In a small omni wheel, this part takes the drive from the hub and also closes the inner row of rollers. Heights are from its seat on the wheel's body, positive toward the hub.

- Hub: a flange 23 mm across and 1.5 mm thick seats at +8.2 mm. It has a 13.6 mm spigot, 3 mm long, and three 2 x 8 mm tapping screws on a 9 mm radius.
- Hub loads: 0.07 N m of torque, about 100 N mm of bending.
- Rollers: five, every 72 degrees, up to 13.4 mm across and 18.6 mm long, on 2 x 24 mm pins half sunk in the seat plane at 23.3 mm radius. One may carry 4.7 N.
- Body: a central bore of 7.4 mm, and M2 nuts from -1.7 to -3.3 mm, midway between the rollers at 24.6 mm radius, for M2 x 6 pan head screws.
- The wheel rolls on a 30 mm radius, and this part must stay clear of the floor.
- 8,000 a year.

The hub's screws cut their own threads, so the material must take a formed thread without splitting. PA6 does, and it moulds well at this volume.

A boss 26 mm across rises to +8.2 mm as the hub's seat. Its recess is 13.8 mm wide and 3.3 mm deep: the spigot centres with 0.1 mm a side and never bottoms. The three pilot holes are 1.5 mm and run right through, with 4.4 mm bosses left round them in the coring. Each screw enters by 6.5 mm, point included, for only 2.6 N of side load at stall.

Toward the rollers it is a five-armed star. Half grooves of 2.1 mm trap the pins, and a 7.2 mm pilot centres it in the body. Screw heads are sunk to +2.3 mm, so the thread passes right through the nuts. The arms thin to 1.7 mm at the rim and end at 28.7 mm, 1.3 mm off the floor. Cored pockets keep most walls near 1.8 mm, also under the recess. Two places stay thicker: 2.9 mm under the hub's seat, outside the recess, and about 3 mm in the solid arm ends, beside the screw heads. PA6 can be moulded at that, but these places cool last and may sink, so check the seat's flatness on the first mouldings.

The model, in build123d:

```python
"""Inner plate. Carries the hub flange on its boss, with a recess for the flange's spigot and pilot holes for its screws."""

import math
from build123d import *

WHEEL_D = 60
HUB_FACE_R = 80  # along the axle, from the chassis's centre line to the hub flange's free face
OUTER_FACE_R = 111  # likewise, to the wheel's outer face
DRAFT = 1
ROOT_R, LEAD_IN = 0.45, 0.4
ROLLERS = 5  # in each of the two rows
ROLLER_STEP = 360 / ROLLERS
ROLLER_D = 13.4
RIM_R, RIM_HALF, RIM_EDGE_R = 28.7, 1.7, 0.5
PLATE_T, PLATE_FLAT_R = 7.1, 12.5  # the rows lie twice this thickness apart
WINDOW_W, WINDOW_FLOOR, WINDOW_CORNER, WINDOW_CORNER_R = 19, 16.1, 17.5, 0.3
CENTRE_HOLE_D = 4.6
SCREW_R, SCREW_SEAT, M2_CLEAR, HEAD_POCKET_D = 24.6, 2.3, 2.3, 4.3
GROOVE_D, GROOVE_L = 2.1, 24.4
WALL = 1.8
RIB_T = 1
POCKET_R = 20.6
POCKET_CORNER_R = 0.8
PILOT_D, PILOT_H, PILOT_PLAY = 7.2, 1.5, 0.2  # centres each plate in the body
BOSS_D = 26  # on the inner plate
FLANGE_T = 1.5
COLLAR_D = 13.6
FLANGE_SCREWS, FLANGE_SCREW_R = 3, 9
SPIGOT_H, SPIGOT_END_PLAY, TAPPING_PILOT_D, TAPPING_BOSS_D = 3, 0.3, 1.5, 4.4
PIN_R = (WHEEL_D - ROLLER_D) / 2
WHEEL_MID_R = OUTER_FACE_R - 2 * PLATE_T
INNER_SEAT_R = WHEEL_MID_R - PLATE_T
BOSS_TOP = INNER_SEAT_R - HUB_FACE_R - FLANGE_T
PLATE_RING_R = (PILOT_D + PILOT_PLAY) / 2
UP = (Align.CENTER, Align.CENTER, Align.MIN)
DOWN = (Align.CENTER, Align.CENTER, Align.MAX)


def polar(radius, angle):
    return radius * math.cos(math.radians(angle)), radius * math.sin(math.radians(angle))


def drafted(sketch, height, angle=DRAFT):
    """A sketch on z = 0, extruded upward and narrowing by the draft."""
    with BuildPart() as prism:
        extrude(sketch, amount=height, dir=(0, 0, 1))
        draft(prism.faces() - prism.faces().filter_by(Plane.XY), Plane.XY, angle)
    return prism.part


def window_sketch():
    with BuildSketch() as window:
        with BuildLine():
            corner, mouth = (WINDOW_CORNER, WINDOW_W / 2), (WHEEL_D, WINDOW_W / 2)
            Polyline(corner, mouth, (mouth[0], -mouth[1]), (corner[0], -corner[1]))
            ThreePointArc((corner[0], -corner[1]), (WINDOW_FLOOR, 0), corner)
        make_face()
        fillet(window.vertices().group_by(Axis.X)[0], WINDOW_CORNER_R)
    return window.sketch


def star_sketch(radius, inset):
    """The five-armed outline, with its windows widened by inset."""
    window = offset(window_sketch(), inset) if inset else window_sketch()
    with BuildSketch() as star:
        Circle(radius)
        with PolarLocations(0, ROLLERS, ROLLER_STEP / 2):
            add(window, mode=Mode.SUBTRACT)
    return star.sketch


def floor_edge(core, edge):
    """True where a pocket's side wall meets its floor."""
    rises = sorted(face.normal_at(edge @ 0.5).Z for face in core.faces() if edge in face.edges())
    return 0 < rises[0] < 0.1 and rises[-1] > 0.5


def pockets(ring_r, room, bosses=()):
    """Five cored pockets between the hub ring, the ribs, the screw bosses and the window walls. They open on z = 0 and reach as deep as room."""
    star = star_sketch(POCKET_R, WALL)
    with BuildSketch() as mouths:
        add(star)
        Circle(ring_r, mode=Mode.SUBTRACT)
        with PolarLocations(0, ROLLERS, ROLLER_STEP / 2):
            Rectangle(RIM_R, RIB_T, align=(Align.MIN, Align.CENTER), mode=Mode.SUBTRACT)
        for place in bosses:
            with Locations(place):
                Circle(TAPPING_BOSS_D / 2, mode=Mode.SUBTRACT)
        corners = [v for v in mouths.vertices() if abs(v.Y) > 0.01 and not WINDOW_FLOOR < math.hypot(v.X, v.Y) < POCKET_R - 0.01]
        fillet(corners, POCKET_CORNER_R)
    cores = [(drafted(mouth, PLATE_T + 1) & room).solid() for mouth in mouths.faces()]
    return [fillet([e for e in core.edges() if floor_edge(core, e)], ROOT_R) for core in cores]


def dome(wall):
    """A plate's outside, flat in the middle and crowned toward the rim, less a wall."""
    with BuildPart() as crown:
        with BuildSketch(Plane.XZ) as section:
            with BuildLine():
                rim = (RIM_R - RIM_HALF * math.tan(math.radians(DRAFT)), RIM_HALF)
                Polyline(rim, (RIM_R, 0), (RIM_R, -PLATE_T), (0, -PLATE_T), (0, PLATE_T), (PLATE_FLAT_R, PLATE_T))
                TangentArc((PLATE_FLAT_R, PLATE_T), rim, tangent=(1, 0))
            make_face()
            fillet(section.vertices().sort_by_distance((*rim, 0))[0], RIM_EDGE_R)
        revolve(axis=Axis.Z)
    return Pos(0, 0, -wall) * crown.part


def pin_grooves():
    with BuildPart() as grooves:
        with PolarLocations(PIN_R, ROLLERS, ROLLER_STEP / 2):
            Cylinder(GROOVE_D / 2, GROOVE_L, rotation=(90, 0, 0))
    return grooves.part


def taper_bore(diameter, z0, z1):
    """A cored hole of that diameter at z0, which widens toward z1 by half the draft."""
    wide = diameter / 2 + abs(z1 - z0) * math.tan(math.radians(DRAFT / 2))
    return Solid.make_cone(diameter / 2, wide, abs(z1 - z0), Plane((0, 0, z0), z_dir=(0, 0, z1 - z0)))


def wheel_plate(coring):
    """The plate without its boss, recess and pilot holes: the crowned star, cored from its hidden side, with its pilot, pin grooves and sunk screw holes."""
    star, crown, grooves = drafted(star_sketch(RIM_R + 1, 0), PLATE_T + 1), dome(0), pin_grooves()
    with BuildPart() as plate:
        add(star)
        add(crown, mode=Mode.INTERSECT)
        add(coring, mode=Mode.SUBTRACT)
        add(grooves, mode=Mode.SUBTRACT)
        Cylinder(PILOT_D / 2, PILOT_H, align=DOWN)
        chamfer(plate.edges().group_by(Axis.Z)[0], LEAD_IN)
        add(taper_bore(CENTRE_HOLE_D, PLATE_T, -PILOT_H), mode=Mode.SUBTRACT)
        with PolarLocations(SCREW_R, ROLLERS):
            Cylinder(M2_CLEAR / 2, SCREW_SEAT, align=UP, mode=Mode.SUBTRACT)
            with Locations((0, 0, SCREW_SEAT)):
                Cylinder(HEAD_POCKET_D / 2, PLATE_T, align=UP, mode=Mode.SUBTRACT)
    return plate.part


FLANGE_HOLES = [polar(FLANGE_SCREW_R, k * 360 / FLANGE_SCREWS) for k in range(FLANGE_SCREWS)]
RECESS_FLOOR = BOSS_TOP - SPIGOT_H - SPIGOT_END_PLAY

under_recess = taper_bore(COLLAR_D + 2 * WALL, RECESS_FLOOR - WALL, PLATE_T)
plate = wheel_plate([core - under_recess for core in pockets(PLATE_RING_R, dome(WALL), FLANGE_HOLES)])
with BuildPart() as inner:
    add(plate)
    with Locations((0, 0, BOSS_TOP)):
        Cylinder(BOSS_D / 2, BOSS_TOP - PLATE_T + WALL / 2, align=DOWN)
    add(taper_bore(COLLAR_D + PILOT_PLAY, RECESS_FLOOR, BOSS_TOP), mode=Mode.SUBTRACT)
    with Locations(*FLANGE_HOLES):
        add(taper_bore(TAPPING_PILOT_D, BOSS_TOP, 0), mode=Mode.SUBTRACT)

result = inner.part
```
